Design the rear end of a servo motor, 10,000 a year, which holds the rear bearing, a brake and an encoder and keeps out jets of water. Depths are behind its joint with the frame, which has a 118 mm recess 6 mm deep and four M8 threads on a 132 mm circle at 60°. Angles run anticlockwise from the right, seen from the frame. The bearing, 35 mm across, lies from 24.5 to 34.5 mm, carries 265 N and must float against a wave spring that needs 2 mm. The brake, 88 mm across with a 42 mm centring bore 5 mm deep, stands on a face at 28 mm. Three M4 screws from behind, on a 76 mm circle from 75°, hold it against 6.7 N m. The encoder has a 41 mm spigot 4.6 mm long and seats at 47.5 mm, with a 3 mm dowel between two M3 screws 13 mm apart, 27.5 mm below the axis. Its cover has four M2.5 screws at ±17.5 mm across and ±19.5 mm up. A fitter must reach the brake's plug from above, through an opening that a lead cover closes on a gasket. This cover is 33 mm across and 32 mm along the axis, lies on a face 64 mm above the axis with its middle 17 mm deep, and has four M2 screws on a 23 mm square.

Bearing, brake and encoder must share one axis, so a single A380 die casting carries all three and its seats are turned. The bearing bore is 35.02 mm, free enough to slide, and ends 2 mm behind the bearing for the wave spring. Around it a 4.5 mm high ring centres the brake, which stands on three pads. Its screws pass through the wall, so each pad has a recess for a small O-ring.

The inside is about 112 mm across, which leaves 12 mm round the brake for leads and plug. The opening above them is a cross 27.6 mm wide; its notched corners leave metal for four M2 threads. One slide in the die forms it.

Fins run along the axis, so they leave the die with the main pull. The M8 bosses are 30.5 mm long, and deep pockets inside them, round the screws, keep the walls even and leave 5.5 mm under each head. Encoder and cover have separate threads, so the cover comes off while the encoder stays screwed down.

The model, in CadQuery:

```python
"""Rear bracket.

z = 0 is the joint face, z points to the frame and y up, so a depth behind the joint is a negative z.
REAR_BEARING_AT, BRAKE_AT and JOINT_AT are counted from the motor's flange face, 100 mm in front of the joint.
"""

from math import cos, radians, sin, sqrt, tan
import cadquery as cq

STOCK = 0.5  # left on cast faces that are machined
LEAD = 0.5  # lead-in chamfers
FRAME_SLIP = 0.1  # off the diameter of the spigots in the frame
TIGHT = 0.01  # added to the radius of the bearing's bore, so that the bearing slides
GLAND_W = 2.1
GLAND_DEPTH = 1.15
PAD_SEAL = (7.2, 0.8)
CLEAR = {2: 2.4, 2.5: 2.9, 3: 3.4, 4: 4.5, 6: 6.6, 8: 9}  # ISO 273 medium
PILOT_PIN = (2.4, 2.2, 6.5)  # cores the start of a hole that is drilled for M3 or a dowel
PITCH = {2: 0.4, 2.5: 0.45, 3: 0.5, 4: 0.7, 6: 1, 8: 1.25}
SIDE = 130
FLANGE_PAD = 14
TIE_CIRCLE = 132
TIE_ANGLE = 60
SPIGOT_D, SPIGOT_L = 118, 5.5
CORE_CLEAR = 0.8
CORE_R = 2
REAR_BEARING, REAR_BEARING_AT = (17, 35, 10, 22.8), -124.5
WAVE_BORE = 29
WAVE_ROOM = 2
FRAME_L = 86
HALF = 64
LAND = 39
FIN_PITCH = 5.3
FINS = 13
GROOVE_OUT = 24.3
RIM_T, BOSS_L, BOSS_IN, DRUM_R, DRUM_L, BACK_R, BRACKET_L = 4, 30.5, 21, 62.6, 24.5, 58.5, 37
REAR_FIN, REAR_FIN_L, SHORT_FIN_L, FIN_IN, FIN_DRAFT = 2.2, 40.5, 38, 43, 0.6
DUCT_IN, DUCT_OUT, DUCT_L = 21.5, 34, 37.5
DECK_HALF, DECK_H, DECK_L, TEETH, TEETH_L = 18, 62, 39, 5, 41.5
SEAT_D, SEAT_EAR, SEAT_AT = 48, 8, 47.5
ROOM_R, BACK_WALL, BRAKE_PAD_D, SPOT_D = 56, 4, 12, 14
LID = (33, 32)
LID_AT = 17
LID_PITCH = 23
WINDOW, WINDOW_ARM = 27.6, 17.6  # a cross between the screws
SMALL_TAP = 5  # depth of the M2 threads
BRAKE_AT = -128
BRAKE_D = 88
BRAKE_PILOT = 42
BRAKE_PILOT_L = 4.5
BRAKE_CIRCLE = 76
BRAKE_CLOCK = 15
BASE_SPIGOT_D = 41
BASE_SPIGOT_L = 4.6
FOOT_W, FOOT_AT, FOOT_R, FOOT_PITCH, FOOT_TAP = 21, -27.5, 4, 13, 7.5  # two screws and a dowel hold the encoder, with or without its cover
DOWEL_D = 3
DOWEL_L = 8
COVER_SCREW = (17.5, 19.5)
COVER_TAP = 7.5
JOINT_AT = -FLANGE_PAD - FRAME_L
REAR_BEARING_END = REAR_BEARING_AT - REAR_BEARING[2]


def polar(r, angle):
    return (r * cos(radians(angle)), r * sin(radians(angle)))


def circle_of(d, count, first):
    return [polar(d / 2, first + k * 360 / count) for k in range(count)]


def turned(points, angle):
    c, s = polar(1, angle)
    return [(x * c - y * s, x * s + y * c, *r) for x, y, *r in points]


def mirrored(half):
    """A whole outline from its right half, given from bottom to top."""
    return half + [(-x, y, *r) for x, y, *r in reversed(half)]


def square(w, h, r):
    return mirrored([(w / 2, -h / 2, r), (w / 2, h / 2, r)])


def grid(w, h):
    return [p[:2] for p in square(w, h, 0)]


def outline(points, plane="XY"):
    """The closed wire through a list of corners, which are rounded where they have a radius."""
    wire = cq.Workplane(plane)
    for k, (x, y, *r) in enumerate(points):
        corner = start = end = cq.Vector(x, y)
        middle = None
        if r and r[0]:
            before, after = points[k - 1], points[(k + 1) % len(points)]
            back, on = ((cq.Vector(*p[:2]) - corner).normalized() for p in (before, after))
            half = back.getAngle(on) / 2
            start, end = (corner + way * (r[0] / tan(half)) for way in (back, on))
            middle = corner + (back + on).normalized() * (r[0] / sin(half) - r[0])
        wire = wire.lineTo(start.x, start.y) if k else wire.moveTo(start.x, start.y)
        if middle is not None:
            wire = wire.threePointArc((middle.x, middle.y), (end.x, end.y))
    return wire.close()


def section(profile):
    """Half a section through the z axis, revolved."""
    return outline(profile, "XZ").revolve(360, (0, 0, 0), (0, 1, 0))


def drafted(shape, start, end, angle):
    """An outline drawn from one height to another, narrowing by the draft angle."""
    face = outline(shape) if isinstance(shape, list) else cq.Workplane("XY").placeSketch(shape)
    solid = face.extrude(abs(end - start), taper=angle)
    if end < start:
        solid = solid.mirror("XY")
    return solid.translate((0, 0, start))


def rod(d, start, end, d_end=None):
    """A cylinder or cone on the z axis between two heights."""
    return section([(0, start), (d / 2, start), ((d_end or d) / 2, end), (0, end)])


def tube(outer, inner, start, end):
    """The profile of a ring."""
    o, i = outer / 2, inner / 2
    return [(i, start), (o, start), (o, end), (i, end)]


def gland(d, middle):
    """The profile of an O-ring groove in a spigot."""
    return tube(d + 2, d - 2 * GLAND_DEPTH, middle - GLAND_W / 2, middle + GLAND_W / 2)


def drill_depth(size, depth):
    """To the full diameter of the drill under a blind thread."""
    return depth + 2 * PITCH[size]


def tapped(size, depth, face=0, way=-1):
    """A blind tapped hole, plain at its major diameter, and the drilled hole under it."""
    core, deep = (size - PITCH[size]) / 2, drill_depth(size, depth)
    profile = [(0, 0), (size / 2, 0), (size / 2, depth), (core, depth), (core, deep), (0, deep + core * tan(radians(20)))]
    return section([(r, face + way * z) for r, z in profile])


def pilot_pin(face, way):
    root, tip, length = PILOT_PIN
    return rod(root, face, face + way * length, tip)


def on_top(x, y, z):
    """A place on an upper face: its z points up and its y to the rear."""
    return cq.Location(cq.Plane(origin=(x, y, z), xDir=(1, 0, 0), normal=(0, 1, 0)))


def placed(shape, places):
    """Copies of a shape at a list of places."""
    return cq.Workplane("XY").pushPoints(places).eachpoint(lambda place: shape.val().moved(place))


TIES = circle_of(TIE_CIRCLE, 4, TIE_ANGLE)
BRAKE_MOUNTS = circle_of(BRAKE_CIRCLE, 3, BRAKE_CLOCK + 60)
COVER_SCREWS = grid(2 * COVER_SCREW[0], 2 * COVER_SCREW[1])
FOOT_SCREWS = [(-FOOT_PITCH / 2, FOOT_AT), (FOOT_PITCH / 2, FOOT_AT)]
LID_SCREWS = grid(LID_PITCH, LID_PITCH)
FIN_PLACES = [(k - FINS // 2) * FIN_PITCH for k in range(FINS)]
QUARTERS = (0, 90, 180, 270)
FINNED = (0, 180, 270)  # the underside repeats the sides


def spigot(d, face, length):
    """The turned profile of a spigot, from its tip to its root."""
    r = (d - FRAME_SLIP) / 2
    return [(r - LEAD, face + length), (r, face + length - LEAD), (r, face)]


def core_out(start, end, outer):
    """A pocket between the spigot and a straight wall, which takes metal out of a thick place; start and end are its y."""
    return (
        cq.Sketch()
        .polygon([(0, start), (outer, start), (outer, end), (0, end), (0, start)])
        .circle(SPIGOT_D / 2 + CORE_CLEAR, mode="s")
        .vertices()
        .fillet(CORE_R)
    )


BRAKE_PAD_AT = BRAKE_AT - JOINT_AT
REAR_MOUTH, REAR_FLOOR = BRAKE_PAD_AT + BRAKE_PILOT_L, REAR_BEARING_END - JOINT_AT - WAVE_ROOM
BRACKET_SEAT = [(REAR_BEARING[1] / 2 + LEAD, REAR_MOUTH), (REAR_BEARING[1] / 2 + TIGHT, REAR_MOUTH - LEAD), (REAR_BEARING[1] / 2 + TIGHT, REAR_FLOOR), (WAVE_BORE / 2 - 1, REAR_FLOOR)]
ENCODER_SEAT = [(BASE_SPIGOT_D / 2 + LEAD, -SEAT_AT), (BASE_SPIGOT_D / 2, LEAD - SEAT_AT), (BASE_SPIGOT_D / 2, BASE_SPIGOT_L + 1 - SEAT_AT), (BASE_SPIGOT_D / 2 - 1, BASE_SPIGOT_L + 1 - SEAT_AT)]
INSIDE_AT = BACK_WALL - BRACKET_L
BRACKET_ROOM = [(0, SPIGOT_L), (ROOM_R + 0.3, SPIGOT_L), (ROOM_R - 0.6, INSIDE_AT, 2), (0, INSIDE_AT)]
DECK_TOP = HALF + STOCK + 0.1


def window(grown=0):
    reach, half = WINDOW / 2 + grown, WINDOW_ARM / 2 + grown
    return [p for a in QUARTERS for p in turned([(reach, -half, 1.5 + grown), (reach, half, 1.5 + grown), (half, half, 2.5 - grown)], a)]


def bracket_window(top=DECK_TOP + 1):
    """The opening under the lead cover, which a slide of the die forms."""
    return placed(drafted(window((top - HALF) * tan(radians(2))), top, ROOM_R - 4, 2), [on_top(0, 0, -LID_AT)])


def bracket_cores():
    """Pockets from the joint face, in the block beside the deck and round each screw."""
    duct = drafted(core_out(GROOVE_OUT, DUCT_OUT - 2.2, HALF - 2), STOCK, 3 - DUCT_L, 1.5)
    pocket = drafted(core_out(2.2 - LAND, -GROOVE_OUT, HALF - 2), STOCK, 5.5 - BOSS_L, 1.5)
    return [duct.rotate((0, 0, 0), (0, 0, 1), 90), *(pocket.rotate((0, 0, 0), (0, 0, 1), a) for a in QUARTERS)]


def block(x0, x1, y0, y1, r=0):
    return [(x0, y0), (x1, y0, r), (x1, y1, r), (x0, y1)]


def foot_outline(grown=0):
    """The foot of the encoder's base, and the pad that it is screwed to."""
    half, r = FOOT_W / 2 + grown, FOOT_R + grown
    return mirrored([(half, FOOT_AT - r, r), (half, -BASE_SPIGOT_D / 2)])


def bracket_casting():
    foot, ring, seat = sqrt(DRUM_R**2 - LAND**2), SPIGOT_D / 2 + STOCK, REAR_BEARING[1] / 2 - STOCK
    boss = [(FIN_IN, -LAND - 4), (foot - 2.5, -LAND - 2.5), (foot + 1, -LAND, 4), (HALF, -LAND, 1), (HALF, -BOSS_IN + 1), (FIN_IN, -BOSS_IN + 1)]
    casting = section([(0, SPIGOT_L), (ring, SPIGOT_L), (ring + 0.1, STOCK), (DRUM_R, STOCK), (DRUM_R - 0.4, -DRUM_L), (BACK_R, -BRACKET_L, 1), (0, -BRACKET_L)])
    for angle in FINNED:
        casting = casting.union(drafted(turned(block(FIN_IN, HALF, -LAND, LAND, 1), angle), STOCK, -RIM_T, FIN_DRAFT))
        casting = casting.union(drafted(turned(boss, angle), STOCK, -BOSS_L, FIN_DRAFT))
        for k, y in enumerate(FIN_PLACES[2:]):
            length = SHORT_FIN_L if k in (0, 6, 7) else REAR_FIN_L
            casting = casting.union(drafted(turned(block(FIN_IN, HALF, y - REAR_FIN / 2, y + REAR_FIN / 2), angle), STOCK, -length, FIN_DRAFT))
    for shape, length in ((block(FIN_IN, DECK_TOP, -LAND, LAND, 1), RIM_T),
                          (block(FIN_IN, DECK_TOP, -LAND, -DUCT_IN, 1), BOSS_L),
                          (block(FIN_IN + 2, DECK_TOP, DUCT_IN, DUCT_OUT, 1), DUCT_L),
                          (block(FIN_IN + 7, DECK_TOP, -DECK_HALF, DECK_HALF), LID_AT + LID[1] / 2),
                          (block(FIN_IN + 11, DECK_H, -DECK_HALF, DECK_HALF), DECK_L),
                          *[(block(FIN_IN, DECK_TOP, y - REAR_FIN / 2, y + REAR_FIN / 2), REAR_FIN_L) for y in (-DECK_HALF, DECK_HALF)],
                          *[(block(FIN_IN, DECK_H, y - REAR_FIN / 2, y + REAR_FIN / 2), TEETH_L) for y in FIN_PLACES[(FINS - TEETH) // 2:][:TEETH]]):
        casting = casting.union(drafted(turned(shape, 90), STOCK, -length, FIN_DRAFT))
    casting = (
        casting.union(rod(SEAT_D + 0.6, 1 - BRACKET_L, -SEAT_AT - STOCK, SEAT_D))
        .union(placed(rod(SEAT_EAR + 0.6, 1 - BRACKET_L, -SEAT_AT - STOCK, SEAT_EAR), COVER_SCREWS))
        .union(drafted(foot_outline(-0.2), 1 - BRACKET_L, -SEAT_AT - STOCK, 1.5))
        .cut(placed(pilot_pin(-SEAT_AT - STOCK, 1), [*FOOT_SCREWS, (0, FOOT_AT)]))
        .cut(section(BRACKET_ROOM))  # the inside
        .union(rod(BRAKE_PILOT + 1.8, INSIDE_AT - 1, REAR_MOUTH, BRAKE_PILOT + 1))
        .union(placed(rod(BRAKE_PAD_D + 0.7, INSIDE_AT - 1, BRAKE_PAD_AT + STOCK, BRAKE_PAD_D), BRAKE_MOUNTS))
    )
    rib = drafted(square(ROOM_R - BRAKE_PILOT / 2, 3.2, 0), INSIDE_AT - 1, INSIDE_AT + 4, 3).translate(((ROOM_R + BRAKE_PILOT / 2) / 2, 0, 0))
    for k in range(6):
        casting = casting.union(rib.rotate((0, 0, 0), (0, 0, 1), BRAKE_CLOCK + k * 60))
    casting = casting.cut(placed(rod(8.4, -BRACKET_L, INSIDE_AT, 8), BRAKE_MOUNTS))
    casting = casting.cut(section([(0, REAR_MOUTH), (seat + 0.2, REAR_MOUTH), (seat - 0.3, REAR_FLOOR + STOCK, 0.8), (WAVE_BORE / 2 - 0.4, REAR_FLOOR + STOCK), (WAVE_BORE / 2 - 0.6, REAR_FLOOR - 3),
                                   (BASE_SPIGOT_D / 2 - 0.8, REAR_FLOOR - 3, 1), (BASE_SPIGOT_D / 2 - 0.4, -SEAT_AT - STOCK), (0, -SEAT_AT - STOCK)]))
    for core in (bracket_window(), *bracket_cores()):
        casting = casting.cut(core)
    return casting


bracket = (
    bracket_casting()
    .cut(section([*spigot(SPIGOT_D, 0, SPIGOT_L), (SIDE, 0), (SIDE, SPIGOT_L)]))
    .cut(section(gland(SPIGOT_D, SPIGOT_L / 2)))
)
for bore in (BRACKET_SEAT, ENCODER_SEAT):
    bracket = bracket.cut(section([(0, bore[0][1]), *bore, (0, bore[-1][1])]))
bracket = (
    bracket.cut(rod(2 * SIDE, -SEAT_AT, -SEAT_AT - 1))
    .cut(section(tube(BRAKE_D + 4, BRAKE_PILOT - 0.1, BRAKE_PAD_AT, REAR_MOUTH)))
    .cut(placed(rod(CLEAR[8], -SIDE, SIDE), TIES))
    .cut(placed(rod(SPOT_D, -BOSS_L, -SEAT_AT), TIES))
    .cut(placed(rod(CLEAR[4], -SIDE, SIDE), BRAKE_MOUNTS))
    .cut(placed(rod(PAD_SEAL[0], BRAKE_PAD_AT, BRAKE_PAD_AT - PAD_SEAL[1]), BRAKE_MOUNTS))
    .cut(placed(tapped(2.5, COVER_TAP, -SEAT_AT, 1), COVER_SCREWS))
    .cut(placed(tapped(3, FOOT_TAP, -SEAT_AT, 1), FOOT_SCREWS))
    .cut(placed(rod(DOWEL_D, 0, DOWEL_L), [(0, FOOT_AT, -SEAT_AT)]))
    .cut(cq.Workplane("XY").box(2 * SIDE, SIDE, 2 * SIDE).translate((0, HALF + SIDE / 2, 0)))
    .cut(placed(tapped(2, SMALL_TAP), [on_top(x, HALF, -LID_AT - y) for x, y in LID_SCREWS]))
)

result = bracket
```
